The leads of a robot arm pass through the hollow shaft of its first joint. The shaft spins at up to 3750 rpm and must never touch them. This part keeps them apart.

Heights are from the output face of the reducer's hub, up being toward the arm:
- The hollow shaft has a 24 mm bore and runs from −0.5 to −41 mm.
- Its upper end runs in a ball bearing, 36 mm inside, 48 mm outside and 7 mm wide, which lies flush with the hub's output face. The bearing's inner ring spins with the shaft.
- The part turns with the hub, ±170°. The casting bolted onto the hub has a recess 50.2 mm across and 2 mm deep that can clamp it. Above that is an opening at least 40 mm wide.
- Through it pass nine leads of 3.5 mm, one of 4.5 mm and a 4 mm air tube. They slide and twist below, but must be held fast above the hub.
- 25 a year.

Leads and tube fill 115 mm². A 20 mm bore has 314 mm², so they fill just over a third of it and can still move as the joint turns. With an outside diameter of 23 mm the wall is 1.5 mm, and 0.5 mm stays free all round inside the shaft.

Acetal slides well on the leads' braids and does no harm if it ever brushes the shaft. At 25 a year it is turned from bar.

The tube reaches down to −48 mm, 7 mm past the shaft's end, so no lead can fall against the spinning edge. A flange 50 mm across fills the recess and is clamped there without screws. Above it stands a neck 25 mm across and 9 mm high with a 3 mm cross hole for a cable tie, which anchors the bundle. The bore is chamfered at the top, where the leads bend away. Its lower edge is rounded to 0.8 mm, as a sharp one would chafe the leads where they slide and twist.

Two sizes of the flange matter most:
- A flat underside would lie on the bearing's inner ring with no gap, and would rub and melt at 3750 rpm. So it is turned back by 0.3 mm from the tube out to 46 mm across, and only its rim bears, on the hub and the bearing's outer ring, which turns with the hub. Once clamped, the flange clears the inner ring by 0.25 mm.
- A flange only as thick as the recess is deep would not be pinched. So its rim is 2.05 mm thick, 0.05 mm more than that. Rim and recess must each keep within ±0.02 mm, so that at least 0.01 mm of pinch is left; for the recess, this is asked of the casting's designer.

CAD program (CadQuery, mm):

```python
"""J1 cable sleeve."""

import cadquery as cq

LEAD_IN = 0.5
CABLE_SLEEVES = {"J1": (23, 20, 50, 2, 50), "J4": (16, 13.4, 34, 1.5, 37)}
SLEEVE_NECK, TIE_HOLE = 9, 3  # the harness is tied through a cross hole in the J1 sleeve's neck
SLEEVE_RELIEF = (46, 0.3)  # keeps the flange off the bearing's spinning inner ring: diameter, depth
SLEEVE_PINCH = 0.05  # the flange's rim is this much thicker than its recess is deep; rim within 0.02 either way
SLEEVE_ROUND = 0.8  # the bore's lower edge, over which the leads slide

joint = "J1"
neck = SLEEVE_NECK

tube, bore, flange, t, length = CABLE_SLEEVES[joint]
(relief, deep), rim = SLEEVE_RELIEF, t + SLEEVE_PINCH
c, top = LEAD_IN, rim + neck

part = (
    cq.Workplane("XZ")
    .polyline([
        (bore / 2, t - length),
        (tube / 2 - c, t - length),
        (tube / 2, t + c - length),
        (tube / 2, deep),
        (relief / 2, deep),
        (relief / 2, 0),
        (flange / 2, 0),
        (flange / 2, rim),
        (tube / 2 + 1, rim),
        (tube / 2 + 1, top),
        (bore / 2 + 1, top),
        (bore / 2, top - 1),
    ])
    .close()
    .revolve(360, (0, 0, 0), (0, 1, 0))
    .faces("<Z")
    .edges(cq.selectors.RadiusNthSelector(0))
    .fillet(SLEEVE_ROUND)
)

tie_hole = (
    cq.Workplane("YZ", origin=(0, 0, rim + neck / 2))
    .circle(TIE_HOLE / 2)
    .extrude(tube, both=True)
)

result = part.cut(tie_hole)
```
